In a sampler's syringe drive, a small toothed belt runs between a motor pulley and this wheel, 109 mm below it.

- Belt: 2 mm pitch, 3 mm wide, 1.35 mm thick with its teeth. The pulley has 16 teeth (pitch radius 5.09 mm), and the teeth's tips run 1.0 mm inside the pitch line. Both strands must run parallel.
- The wheel turns on a fixed steel stud, 4.94 mm thick and 4.1 mm long between a washer and a head. The head is 6.2 mm across and 0.9 high.
- A sliding part passes 5.6 mm from the washer's face; nothing may touch it.
- The two strands together pull with about 10 N. The belt runs at up to 300 mm/s, in short strokes with pauses.
- The belt is endless and is slipped on sideways in the field, with 6.4 mm of spare loop.
- No oil near the samples. 1,000 a year.

Ten newtons and short strokes don't need a ball bearing. A turned acetal wheel runs dry on the steel stud. Its 5 mm bore is 3.9 mm long, so the pressure is 10 / (5 x 3.9) = 0.5 MPa. The bore leaves 0.06 mm of play on the stud, and 0.2 mm lengthwise.

The belt's teeth ride on a smooth tread 8.2 mm across. That puts the pitch line at the pulley's radius, so the strands run parallel. The groove is 3.4 mm wide for the 3 mm belt.

Two flanges, 0.8 mm thick and 12 mm across, stand about 0.5 mm above the belt's back. That keeps it on, and the belt can still be slipped over with the spare loop given. The wheel is 5 mm long. A recess 6.6 mm across and 1.1 deep takes in the stud's head, so nothing stands out toward the sliding part.

CAD program (CadQuery, mm):

```python
"""Plunger idler."""

import math
import cadquery as cq

PULLEY_TEETH = 16
GT2 = dict(pitch=2, land=0.25, tooth=0.72)


def spin(*profile):
    """Revolves (radius, z) corners about z."""
    return cq.Workplane("XZ").polyline(profile).close().revolve(360, (0, 0, 0), (0, 1, 0))


def pitch_radius(belt):
    return PULLEY_TEETH * belt["pitch"] / (2 * math.pi)


def idler_profile(belt, flange_r, flange_t, gap):
    tread, half = pitch_radius(belt) - belt["land"] - belt["tooth"] - 0.03, gap / 2
    return [(flange_r, -half - flange_t), (flange_r, -half), (tread, -half), (tread, half), (flange_r, half), (flange_r, half + flange_t)]


PLUNGER_IDLER = idler_profile(GT2, 6, 0.8, 3.4)
PLUNGER_IDLER_BORE = [(3.3, 2.5), (3.3, 1.4), (2.5, 1.4), (2.5, -2.5)]

result = spin(*PLUNGER_IDLER, *PLUNGER_IDLER_BORE)
```
